- Cover and seal for the iron core of a gate in a 150 mm water main, 3,000 a year.
- Datum: bore axis meets stem axis, gate shut; x along the pipe.
- Seats slope 10° from vertical, at x = ±27 on the axis. The core stands 4.4 mm inside each seat, measured along x.
- The floor has radius 75, and the core stands 3.8 mm above it.
- The seal must run unbroken round both faces, and the gate must shut under a 20 kN thrust that also overcomes friction.
- A steel T-nut, head 56 × 64 × 14 and neck 48 × 34, lifts the core through a slot with 13 kN. It needs 2 mm of float to each side, and its head stands on the slot's floor, 87 mm above the bore axis.
- Two plastic guide shoes, 17 mm wide, run on ribs in the valve's body and press into channels in the core's wings, their backs at y = ±72 and their middles 17 mm above the bore axis. Each has two 10 mm pegs, 5 long and 48 apart, over the dimples where the mould holds the core.
- Water 0 to 80 °C at 20.7 bar. No iron may be left wet.

To leave no iron wet, EPDM is injection moulded over the core and bonded to it, slot and channels included, except at four pin marks that the shoes' pegs close.

On the sealing faces it is 5 mm thick when free. That gives 0.6 mm of squeeze at the seats, 12%, and 1.2 mm at the floor, 24%. Squeezing the full width of the rim would waste closing thrust, so the rim meets the floor on two lips only, each 7 mm wide and 2.5 high, one beside each face. Each lip joins its face into one closed sealing line.

Away from the seals the cover is 2.5 mm thick, and 2 mm in the slot and channels. The slot's inner edges are rounded 3.5 mm and the nut's head 1.5 mm, so the nut pulls on 2 × 8 × 53 = 848 mm² of flat lining, and 13 kN gives 15 MPa until the rubber yields and the rounds bear too. The slot leaves the nut 2 mm to each side and 0.5 mm above. The channels are 0.2 mm tight on the shoes, which grips them.

CAD program (CadQuery, mm):

```python
"""Wedge rubber. It covers the core, the nut's slot and the channels too, all but four pin marks."""

import math
import cadquery as cq

DRAFT, ROUND = 1.2, 3  # of the sand castings
BORE = 150
SEAT_HALF = 27
SEAT_ANGLE = 10
RUN_OUT = 42  # angle at which the chamber's sides leave the floor of the bore
GUIDE_T, GUIDE_Y = 10, 76  # guide ribs
WEDGE_R = 85
FLOOR_SQUEEZE, SEAT_SQUEEZE = 1.2, 0.6  # the rubber is drawn free, this far into floor and seats
SEAL_SKIN, SKIN, LINING = 5, 2.5, 2  # rubber on the sealing faces, outside, and in slot and channels
LIP_W, LIP_H = 7, 2.5  # the rim meets the floor with two lips, one beside each face
DISH_D, DISH_Z, DISH_FLOOR = 121, 5, 8  # they leave an iron plate 11 thick between them
WING_T, WING_Y, WING_TOP = 48, 86, 66  # guide wings, which carry the shoes
HEAD_L, HEAD_W, HEAD_LOW, HEAD_TOP, HEAD_R = 56, 102, 62, 118, 22
SLOT_Z, SLOT_PLAY, SLOT_FLOAT = 87, 0.5, 2  # T-slot for the wedge nut: play above it and to each side
TEE_W = 64
TEE_T = 14
TEE_NECK = 34
SHOE_T = 2
SHOE_L = 98
SHOE_Z = 17
SHOE_PRESS = 0.2
FLANK_PLAY, TIP_PLAY = 1.5, 2  # on the ribs, which stay as cast
PEG_D, PEG_L, PEG_PITCH = 10, 5, 48  # two pegs keep the shoe from sliding along its channel
DIMPLE_D, DIMPLE_DEPTH = 6, 2  # under each peg, which seals it, the mould's pin holds the wedge's core
SHOE_Y = GUIDE_Y - TIP_PLAY - SHOE_T
SHOES = [
    cq.Location((0, 0, 0), (0, 0, 1), turn) * cq.Location((0, SHOE_Y, SHOE_Z))
    for turn in (0, 180)
]


def mirrored(points):
    """The corners of an outline that is symmetric left and right, from those of its right half."""
    return points + [(-x, y) for x, y in points[::-1] if x]


def gate_outline(radius, half, top):
    """Seen along the bore: its floor, two tangents that rise from it, and upright sides. It is open at the top."""
    a = math.radians(RUN_OUT)
    y, z = radius * math.sin(a), -radius * math.cos(a)
    knee = z + (half - y) * math.tan(a)
    return (
        cq.Workplane("YZ")
        .moveTo(-half, top)
        .lineTo(-half, knee)
        .lineTo(-y, z)
        .threePointArc((0, -radius), (y, z))
        .lineTo(half, knee)
        .lineTo(half, top)
    )


def round_top(outline, half, top, radius):
    """Closes an outline over its top, with two rounded corners."""
    mid = radius * (1 - math.sqrt(0.5))
    return (
        outline.threePointArc((half - mid, top - mid), (half - radius, top))
        .lineTo(radius - half, top)
        .threePointArc((mid - half, top - mid), (-half, top - radius))
        .close()
    )


def flared(radius, length, angle, start, direction):
    """A round plug that widens from its start."""
    end = radius + length * math.tan(math.radians(angle))
    return cq.Workplane(
        obj=cq.Solid.makeCone(radius, end, length, cq.Vector(*start), cq.Vector(*direction))
    )


def seat_x(z):
    return SEAT_HALF + z * math.tan(math.radians(SEAT_ANGLE))


def channel(grow):
    """A guide shoe's outside with its pegs, grown by so much and drawn on past its ends and lips."""
    half = GUIDE_T / 2 + FLANK_PLAY + SHOE_T + grow
    spread = 40 * math.tan(math.radians(0.6))
    bar = (
        cq.Workplane("XZ", origin=(0, 40 - grow, 0))
        .rect(2 * (half + spread) - 0.1, SHOE_L + 20 + 2 * spread)
        .extrude(40, taper=0.6)
        .faces("<Y")
        .edges("|Z")
        .fillet(3 + grow)
    )
    for z in (-PEG_PITCH / 2, PEG_PITCH / 2):
        bar = bar.union(flared(PEG_D / 2 + grow, 2 * PEG_L, 1, (0, -PEG_L - grow, z), (0, 1, 0)))
    return bar


def lined_channel():
    """The room that the rubber leaves for a shoe, and the two dimples behind it."""
    room = channel(-SHOE_PRESS)
    for z in (-PEG_PITCH / 2, PEG_PITCH / 2):
        start = (0, -PEG_L - LINING - DIMPLE_DEPTH, z)
        room = room.union(flared(DIMPLE_D / 2, 2 * PEG_L, 3, start, (0, 1, 0)))
    return room


def between_seats(inset):
    """The room between the two seats' planes, less so much on each."""
    return (
        cq.Workplane("XZ", origin=(0, WING_Y + 10, 0))
        .polyline(mirrored([(seat_x(z) - inset, z) for z in (-BORE / 2 - 5, WEDGE_R + 5)]))
        .close()
        .extrude(2 * (WING_Y + 10))
    )


def tee_outline(x, grow):
    """The outline of the slot for the wedge nut at x, grown by so much."""
    wide, neck, hook = TEE_W / 2 + SLOT_FLOAT + grow, TEE_NECK / 2 + SLOT_FLOAT + grow, SLOT_Z + TEE_T + SLOT_PLAY + grow
    corners = [(wide, SLOT_Z - grow, 1.5 + grow), (wide, hook, 1.5 + grow), (neck, hook, 3.5 - grow), (neck, HEAD_TOP + 10, 1)]
    points = [cq.Vector(x, y, z) for y, z in mirrored([c[:2] for c in corners])]
    face = cq.Face.makeFromWires(cq.Wire.makePolygon(points, close=True))
    for y, z, radius in corners:
        face = face.fillet2D(
            radius, [v for v in face.Vertices() if math.dist((abs(v.Y), v.Z), (y, z)) < 0.01]
        )
    return face.outerWire()


def tee_slot(grow):
    """The slot for the wedge nut, grown by so much; it draws both ways from its middle."""
    reach = HEAD_L / 2 + 20
    middle = tee_outline(0, grow)
    if grow:
        end = tee_outline(reach, grow + reach * math.tan(math.radians(DRAFT)))
        slot = cq.Workplane(obj=cq.Solid.makeLoft([middle, end], True))
    else:
        slot = cq.Workplane("YZ").newObject([middle]).toPending().extrude(reach)
    return slot.mirror("YZ", union=True)


def wedge_form(seal, skin):
    """The wedge's outside, less so much on its sealing faces and so much elsewhere."""
    r, floor = WEDGE_R - skin, BORE / 2 + FLOOR_SQUEEZE - seal
    wedge = (
        gate_outline(floor, r, 0)
        .threePointArc((0, r), (-r, 0))
        .close()
        .extrude(50, taper=DRAFT * bool(skin))
        .mirror("YZ", union=True)
    )
    # guide wings
    half, top, corner = WING_Y - skin, WING_TOP - skin, 18 - skin
    wings = (
        round_top(gate_outline(floor - LIP_H - 0.5, half, top - corner), half, top, corner)
        .extrude(WING_T / 2 - skin, taper=DRAFT)
        .faces(">X")
        .edges()
        .fillet(6 - skin)
        .mirror("YZ", union=True)
    )
    wedge = wedge.union(wings).intersect(between_seats(seal - SEAT_SQUEEZE))
    # head for the wedge nut
    half, top, corner = HEAD_W / 2 - skin, HEAD_TOP - skin, HEAD_R - skin
    sides = (
        cq.Workplane("YZ")
        .moveTo(-half, top - corner)
        .lineTo(-half, HEAD_LOW)
        .lineTo(half, HEAD_LOW)
        .lineTo(half, top - corner)
    )
    head = (
        round_top(sides, half, top, corner)
        .extrude(HEAD_L / 2 - skin, taper=DRAFT)
        .mirror("YZ", union=True)
    )
    # dished faces
    dish = (
        flared(DISH_D / 2 + skin - 3, 40, 6, (DISH_FLOOR - skin, 0, DISH_Z), (1, 0, 0))
        .faces("<X")
        .edges()
        .fillet(ROUND + skin)
    )
    return wedge.union(head).cut(dish).cut(dish.mirror("YZ"))


def make_wedge_core():
    core = wedge_form(SEAL_SKIN, SKIN).cut(tee_slot(LINING))
    for room in (channel(LINING), lined_channel()):
        for place in SHOES:
            core = core.cut(cq.Workplane(obj=room.val().moved(place)))
    return core


def lip_hollow():
    """What is taken from the rim between its lips."""
    inside = gate_outline(BORE / 2 + FLOOR_SQUEEZE - LIP_H, WING_Y + 5, 0).close().extrude(WING_T)
    return (
        gate_outline(BORE / 2 + 4, WING_Y + 5, 0)
        .close()
        .extrude(WING_T)
        .cut(inside)
        .mirror("YZ", union=True)
        .intersect(between_seats(LIP_W - SEAT_SQUEEZE))
    )


def covered_wedge():
    wedge = wedge_form(0, 0).cut(tee_slot(0)).cut(lip_hollow())
    room = lined_channel()
    for place in SHOES:
        wedge = wedge.cut(cq.Workplane(obj=room.val().moved(place)))
    return wedge


result = covered_wedge().cut(make_wedge_core())
```
